Design the upright that carries the controls inside a picking machine's head; 200 a year. Datum: deck top, machine centre, upright's front face; y runs rearward. The ceiling is at 247 mm.

- Deck: M5 threads at x ±198, y −36, 25 and 130. The deck is open from x −180 to 180, y 15 to 135.
- Behind, M4: three servo drives at x −170, −122, −74, heights 47 and 217; two rails at x −30 and 150, heights 52 and 162.
- In front, M4: controller at x −188 and −52, height 172; stepper drive at −168 and −72, height 77; ejector at 58 and 138, height 87; network switch at 175, heights 39 and 125.
- In front, M3: board at x 45 and 135, heights 137 and 197.

Cables cross near x 5, height 101; four more runs, the stop button's cable among them, cross over the top at x 50 to 130, height 242. An M4 earth stud goes at x 165, y 100. Rear units weigh 4.5 kg, centred about 70 mm back; vans give 5 g bumps. Once units are on, the far side can't be reached.

Units hang on both faces, so every fixing must work from one side. The upright gets pressed-in nuts: eighteen M4 in 5.4 mm holes and four M3 in 4.2 mm holes. That suits 2 mm galvanised sheet, laser-cut and bent, which needs no paint and so gives bare metal for the earth stud.

The upright is 420 wide and 237 high, which leaves 10 mm under the ceiling. Its foot runs 146 mm back, under the heavy units, and covers the deck's opening. In a 5 g bump they tip the upright back with 4.5 × 49 × 0.07 = 15 N·m. Over the opening nothing backs the foot, so its bend can't be counted on for this. Each side therefore folds forward into a 50 mm flange that stands on a small foot of its own, screwed down 36 mm in front of the upright. Each of these two screws holds 15 / 0.036 / 2 = 210 N. It sits 11 mm from the flange, which puts about 80 MPa in the small foot's 44 x 2 mm; the sheet bears that. Six M5 screws hold the three feet.

A 74 x 20 mm opening with rounded corners takes the cables and their edge grommet. The four runs over the top need a guard too: with a plain top, the stop button's 5 mm cable would pass 2.5 mm above a bare laser-cut edge, and could chafe through on it. From x 40 to 140, 10 mm past the outer runs, the top is therefore hemmed: the sheet folds forward and back down, 12 mm deep. The cables then cross a round bend of 3 mm outside radius, and the cut edge points down, away from them. The hem stands 4.5 mm in front of the upright and adds no height.

The model, in OpenSCAD:

```openscad
// Electrical panel. The deck's top is at z = 688, and the upright's front face at y = 400.

$fn = 96;
eps = 0.01;

CLEAR_5 = 5.5;  // ISO 273 medium clearance hole
BRACKET_T = 2;
DECK_TOP = 688;
STUD_D = 4;
PANEL_Y = 400;
PANEL_W = 420;
PANEL_TOP = 925;
PANEL_BACK = 546;
// the top is hemmed under the cables: from and to, how far the hem reaches down, and the gap inside it
HEM_X = [40, 140];
HEM_DEEP = 12;
HEM_GAP = 2.5;
// a flange at each side stands on a foot of its own, and braces the upright
PANEL_FLANGE = 50;
FLANGE_Z = DECK_TOP + 9;
FLANGE_FOOT = 22;
PANEL_SCREWS = pairs(198, [364, 425, 530]);
// self-clinching nuts: holes for M3 and M4
CLINCH_3 = 4.2;
CLINCH_4 = 5.4;
SERVO_DRIVES_AT = [for (k = [0:2]) [-170 + 48 * k, 820]];
SERVO_TABS = [[0, -85], [0, 85]];
DIN_RAILS_AT = [[60, 850], [60, 740]];
DIN_SCREWS = pairs(90, [0]);
MOTION_AT = [-120, 860];
MOTION_TABS = pairs(68, [0]);
STEP_DRIVE_AT = [-120, 765];
STEP_DRIVE_TABS = pairs(48, [0]);
EJECTOR_AT = [98, 775];
EJECTOR_TABS = pairs(40, [0]);
NETWORK_AT = [175, 770];
NETWORK_TABS = [[0, -43], [0, 43]];
IO_AT = [90, 855];
IO_HOLES = pairs(45, [-30, 30]);
EARTH_AT = [165, 500];
// the slot's low corner, size and corner radius
PANEL_SLOT_AT = [-32, 779];
PANEL_SLOT = [74, 20];
PANEL_SLOT_R = 8;

// The M4 nuts of the panel: for what hangs on its rear, for its rails, and for what hangs on its front.
panel_screws = concat(
    [for (at = SERVO_DRIVES_AT) each shifted(SERVO_TABS, at)],
    [for (at = DIN_RAILS_AT) each shifted(DIN_SCREWS, at)],
    shifted(MOTION_TABS, MOTION_AT),
    shifted(STEP_DRIVE_TABS, STEP_DRIVE_AT),
    shifted(EJECTOR_TABS, EJECTOR_AT),
    shifted(NETWORK_TABS, NETWORK_AT)
);

// Places left and right of the middle.
function pairs(x, ys) = [for (y = ys, side = [-1, 1]) [side * x, y]];

function shifted(points, at) = [for (p = points) p + at];

function way(line, i) = (line[i + 1] - line[i]) / norm(line[i + 1] - line[i]);

function left(v) = [-v.y, v.x];

// Arcs of radius r in the line's corners, about the centres of bends with the outside radius outer.
function bends(line, outer, r) = [
    for (i = [1:len(line) - 2])
        let (a = way(line, i - 1), b = way(line, i),
             c = line[i] + outer * (b - a),
             start = atan2(a.y, a.x) - 90,
             n = $fn / 4)
        for (k = [0:n])
            let (angle = start + 90 * k / n)
            c + r * [cos(angle), sin(angle)]
];

// The section of a bent sheet that lies left of the line, which turns left by 90 degrees at each corner; r is the inside radius.
module folded(line, r = BRACKET_T) {
    t = BRACKET_T;
    last = len(line) - 1;
    far = bends(line, r + t, r);
    polygon(concat(
        [line[0]],
        bends(line, r + t, r + t),
        [line[last], line[last] + t * left(way(line, last - 1))],
        [for (i = [len(far) - 1:-1:0]) far[i]],
        [line[0] + t * left(way(line, 0))]
    ));
}

// A profile with y and z as its axes, extruded toward +x.
module across_x(x, length)
    translate([x, 0, 0]) rotate([90, 0, 90]) linear_extrude(length) children();

// A profile with x and z as its axes, extruded toward -y.
module across_y(y, length)
    translate([0, y, 0]) rotate([90, 0, 0]) linear_extrude(length) children();

module rounds(points, d)
    for (p = points) translate(p) circle(d = d);

module through_deck()
    translate([0, 0, DECK_TOP - eps]) linear_extrude(BRACKET_T + 2 * eps) children();

module through_face()
    across_y(PANEL_Y + BRACKET_T + eps, BRACKET_T + 2 * eps) children();

module sheets() {
    w = PANEL_W / 2;
    t = BRACKET_T;
    front = PANEL_Y - PANEL_FLANGE;

    across_x(2 * t - w, PANEL_W - 4 * t)
        folded([[PANEL_Y, PANEL_TOP], [PANEL_Y, DECK_TOP], [PANEL_BACK, DECK_TOP]]);

    translate([0, 0, FLANGE_Z]) linear_extrude(PANEL_TOP - FLANGE_Z)
        folded([[w, front], [w, PANEL_Y + t], [-w, PANEL_Y + t], [-w, front]]);

    // the feet reach 1 into the flanges
    for (side = [0, 1]) mirror([side, 0, 0])
        across_y(PANEL_Y - 3 * t, PANEL_FLANGE - 3 * t)
            folded([[w - FLANGE_FOOT, DECK_TOP], [w, DECK_TOP], [w, FLANGE_Z + 1]]);
}

module hem() {
    t = BRACKET_T;
    low = PANEL_TOP - HEM_DEEP;
    lip = PANEL_Y - HEM_GAP - t;
    across_x(HEM_X[0], HEM_X[1] - HEM_X[0])
        folded([[PANEL_Y + t, low], [PANEL_Y + t, PANEL_TOP], [lip, PANEL_TOP], [lip, low]], r = 1);
}

module electrical_panel() {
    difference() {
        sheets();
        through_deck() {
            rounds(PANEL_SCREWS, CLEAR_5);
            rounds([EARTH_AT], STUD_D);
        }
        through_face() {
            rounds(panel_screws, CLINCH_4);
            rounds(shifted(IO_HOLES, IO_AT), CLINCH_3);
            translate(PANEL_SLOT_AT + [PANEL_SLOT_R, PANEL_SLOT_R])
                offset(r = PANEL_SLOT_R)
                    square(PANEL_SLOT - 2 * [PANEL_SLOT_R, PANEL_SLOT_R]);
            // notches free the hem's bend from the sheet beside it
            translate([HEM_X[0] - BRACKET_T, PANEL_TOP - 5])
                square([HEM_X[1] - HEM_X[0] + 2 * BRACKET_T, 5 + eps]);
        }
    }
    hem();
}

electrical_panel();
```
